- Closes the hole through which balls are loaded into a large ball bearing, and completes the race there.
- Datum: the bearing's axis, at the height of the ball centres.
- Hole: Ø22 H7, radial, through the fixed outer ring from its bore at radius 504.5 to its rim at 541.5.
- Balls: Ø20, on a 503 mm radius, rolling past in both directions. The ring's race has arcs of 10.4 mm radius that touch the balls at 45°.
- The balls must not knock on the plug's edges. Neighbouring balls can carry the bearing's load past this spot.
- An upright Ø6 pin, 35 long, at radius 522 fixes the plug in depth and angle.
- It must come out again from the rim side.
- Greased; 60 a year.

Since neighbouring balls can carry the load, the plug only has to guide them smoothly. Its piece of race has the ring's own profile but stands 0.15 mm further back, so no ball bears on its edges.

The body is 42CrMo4, turned on the bar with 0.1 mm on the diameter left for grinding. The race is milled in its inner end. Nitriding hardens the surface and leaves the milled shape as it is; the body is then ground to Ø21.98 for a close sliding fit.

The outer end stops 0.5 mm below the rim, with a small chamfer. The cross hole for the pin lies 18.85 mm from the centre of the plug's race, which leaves over 4 mm of steel behind the race's root groove. It fixes depth and also angle, as the race must lie level. An M6 thread in the outer end takes a screw to draw the plug out once the pin is removed.

The model, in CadQuery:

```python
"""Loading plug. It lies along x, and its inner end completes the race.
The origin is the middle of its race, 503.15 mm from the bearing's axis."""

import math
import cadquery as cq

BEARING_D = 1083
RING_EDGE = 0.5
RACE_R = 503
RACE_GAP = 3  # between the two rings
RACE_ARC, RACE_PRELOAD = 10.4, 0.003  # the balls are squeezed so much at each contact, by about 200 N
ROOT_W, ROOT_REACH = 3, 11.5  # a groove at the root of each race holds grease and frees the grinding wheel
BALL_D = 20
PLUG_D, PLUG_PLAY, PLUG_TAP_DEPTH = 22, 0.02, 9
PLUG_RELIEF = 0.15  # its part of the race stands back, so that no ball bears on its edges
PLUG_PIN_D = 6
PLUG_PIN_R = 522
NIPPLE_SEAT = 0.5
THREADS = {  # pitch, tapping drill, clearance hole, counterbore
    4: (0.7, 3.3, 4.5, 8),
    5: (0.8, 4.2, 5.5, 10),
    6: (1, 5, 6.6, 11),
    8: (1.25, 6.8, 9, 14),
    10: (1.5, 8.5, 11, 17.5),
    12: (1.75, 10.2, 13.5, 20),
}
DRILL_POINT = 0.3  # of its diameter, at 118 degrees
RING_BORE_R = RACE_R + RACE_GAP / 2
PLUG_R = RACE_R + PLUG_RELIEF
PLUG_L = BEARING_D / 2 - NIPPLE_SEAT - PLUG_R  # from the middle of its race


def tapped(d, depth):
    """The tool for a tapped hole along x, whose mouth is at the origin."""
    pitch, core = THREADS[d][:2]
    end = depth + 2 * pitch
    return (
        cq.Workplane("XY")
        .polyline([
            (0, 0),
            (0, d / 2),
            (-depth, d / 2),
            (-depth, core / 2),
            (-end, core / 2),
            (-end - DRILL_POINT * core, 0),
        ])
        .close()
        .revolve(360, (0, 0, 0), (1, 0, 0))
    )


def race_arc():
    """How far the centre of each arc lies beyond the ball's, across and up, and how far from the ball's centre two arcs meet."""
    shift = (RACE_ARC - BALL_D / 2 + RACE_PRELOAD) / math.sqrt(2)
    return shift, math.sqrt(RACE_ARC**2 - shift**2) - shift


def ball_race():
    """The ball race: four arcs, each of which touches the ball at 45 degrees, and the two root grooves."""
    shift, tip = race_arc()
    mid = RACE_ARC / math.sqrt(2) - shift
    dial_axis = (-RACE_R, 0, 0), (-RACE_R, 1, 0)
    arcs = (
        cq.Workplane("XZ")
        .moveTo(tip, 0)
        .threePointArc((mid, mid), (0, tip))
        .threePointArc((-mid, mid), (-tip, 0))
        .threePointArc((-mid, -mid), (0, -tip))
        .threePointArc((mid, -mid), (tip, 0))
        .close()
        .revolve(10, *dial_axis)
    )
    grooves = cq.Workplane("XZ").slot2D(2 * ROOT_REACH, ROOT_W).revolve(10, *dial_axis)
    return arcs.union(grooves).rotate((-RACE_R, 0, 0), (-RACE_R, 0, 1), -5)


ring_bore = (
    cq.Workplane(cq.Plane((-RACE_R, 0, 0), (-1, 0, 0), (0, 0, 1)))
    .cylinder(2 * PLUG_D, RING_BORE_R)
)
pin_hole = (
    cq.Workplane("XY", origin=(PLUG_PIN_R - PLUG_R, 0, 0))
    .cylinder(PLUG_D, PLUG_PIN_D / 2)  # H7
)

plug = (
    cq.Workplane("YZ")
    .circle((PLUG_D - PLUG_PLAY) / 2)
    .extrude(PLUG_L)
    .faces(">X")
    .chamfer(RING_EDGE)
    .cut(ring_bore)
    .cut(ball_race())
    .cut(pin_hole)
    .cut(tapped(6, PLUG_TAP_DEPTH).translate((PLUG_L, 0, 0)))  # to draw it out
)

result = plug
```
